When a drone's wing is closed, foam is poured into it. In the first bay something must keep that foam away from the motor leads, which are pulled through later and need room for some spare length. 240 a year.

X is outboard from the aircraft's centre, Y aft from the trailing edge, Z up from the chord plane.
- Ribs close the bay at X 182 and 310; it is glued between them.
- The inner rib has a connector opening of 37 x 17 mm centred on Y -184, Z 8, with 4 mm insert holes 23.5 mm each side of that centre. The outer rib has an upright slot, 16 x 22 mm, at Y -168, Z 8. The wing's spar tube, 25 mm in diameter, starts in the same rib at Y -196, Z 7; its open end is flush with the rib's face in this bay, and foam must not run into it.
- Sleeves run alongside: 42.15 mm diameter at Y -238 and 22.4 mm at Y -141.
- Near Y -184 the skins' inner faces are at about Z -13 and 31.

The leads are four of 5 mm and two thin ones.

It only has to hold back foam, so it can be a thin tube. The section is too odd for a stock profile, and 240 a year do not pay for an extrusion die, so I print it in PA12 with a 1 mm wall.

The width comes from both sides. Inside it must cover the connector's insert holes, 51 mm over all. Outside it must fit between the sleeves, 64.7 mm apart. At 58 mm it leaves 56 inside, and about 3 to 4 mm of foam on each side.

The height is 28 mm, from Z -6 to 22. That covers both rib openings and the end of the spar tube, which reaches down to Z -5.5, and leaves 5 mm or more of foam under each skin. The corners have an 8 mm radius, so the foam flows round them and nothing chafes the leads.

With a connector opening only 37 mm wide, the leads have room to lie in a bow. The length is 127.7 mm, for 0.15 mm of glue at each rib.

CAD program (FreeCAD, mm):

```python
"""Root duct."""

import FreeCAD as App
import Part
from FreeCAD import Vector

BOND = 0.15  # glue line
ROOT_RIB = 6
CHEEK = 4
RIBS = [(176, ROOT_RIB), (310, CHEEK)]  # inboard face and thickness
DUCT = (-213, -155, -6, 22)  # keeps the foam from a boom's leads: Y from, to, Z from, to
DUCT_WALL = 1
DUCT_R = 8


def duct_ends():
    return sum(RIBS[0]) + BOND, RIBS[1][0] - BOND


def rounded_block(length, depth=0):
    y0, y1, z0, z1 = DUCT
    block = Part.makeBox(y1 - y0 - 2 * depth, z1 - z0 - 2 * depth, length, Vector(y0 + depth, z0 + depth, 0))
    corners = [e for e in block.Edges if e.BoundBox.ZLength > length / 2]
    return block.makeFillet(DUCT_R - depth, corners)


def make_duct():
    """Bonded between two ribs, round their openings; drawn in Y and Z of the wing. The wide ones hold the leads' spare length."""
    start, end = duct_ends()
    return rounded_block(end - start).cut(rounded_block(end - start, DUCT_WALL))


result = make_duct()
Part.show(result)
```
